A large, thin pan closes the optics bay of a field robot from below. Two glass panes weaken it, and its middle must not sag or drum. Design the stiffener that runs across it; each pan takes two, so 80 a year.

The pan is 1.9 mm 5052 aluminium, 899 mm wide. Zero is the centre of its underside, with x across and y along. Beyond x = ±420 it is clamped up against ledges, with screw heads below. Lamps fill the strip out to y = ±22, and the pane frames begin at y = ±68. Your part lies between them, one on each side, on the underside.

On rough ground each one takes up to 150 N, spread over its length. The air below is dusty and sometimes wet. The pan's upper face has to stay airtight.

The strip between lamp and pane frame is 46 mm wide, so a folded angle fits: a 25 mm flange against the pan and a 30 mm leg hanging down. It is laser cut and folded from the pan's own 1.9 mm 5052, so short TIG stitches join the two without screw holes that could leak.

It is 840.6 mm long and ends where the clamped edge begins, clear of the screws. I set it from y = 32 to 57, which leaves 10 mm to the lamp and 11 to the pane frame, with the leg on the pane's side, away from the lamp.

As a simple beam it sees 150 N x 0.84 m / 8 = 16 N m. The angle alone has a section modulus of about 435 mm³, so the stress is 36 MPa, and it sags under 2 mm. The pan itself adds stiffness. The bend has a 4 mm inside radius.

The model, in CadQuery:

```python
"""Pan rib. An angle across the pan's underside, between the panes.

Here y runs along the rib, which is across the pan, and x points to the nearer pane. Zero is on the pan's underside,
midway along the rib, at the leg's outer face: 57 from the pan's centre. The second rib is turned half round."""

import cadquery as cq

SKIN = 1.9
BEND_R = 4
HALF = 505
RAIL_W = 50.8
RAIL_X = HALF - SKIN - RAIL_W / 2
RAIL_IN = RAIL_X - RAIL_W / 2
LEDGE_W = 32
PAN_RIB_W = 25
PAN_RIB_H = 30

part = (
    cq.Workplane("XZ")
    .polyline([
        (-PAN_RIB_W, 0),
        (0, 0),
        (0, -PAN_RIB_H),
        (-SKIN, -PAN_RIB_H),
        (-SKIN, -SKIN),
        (-PAN_RIB_W, -SKIN),
    ])
    .close()
    .extrude(RAIL_IN - LEDGE_W, both=True)
)

# the bend, outside and inside
part = part.edges("|Y and >X and >Z").fillet(BEND_R + SKIN)
part = part.edges("|Y").edges(cq.selectors.NearestToPointSelector((-SKIN, 0, -SKIN))).fillet(BEND_R)

result = part
```
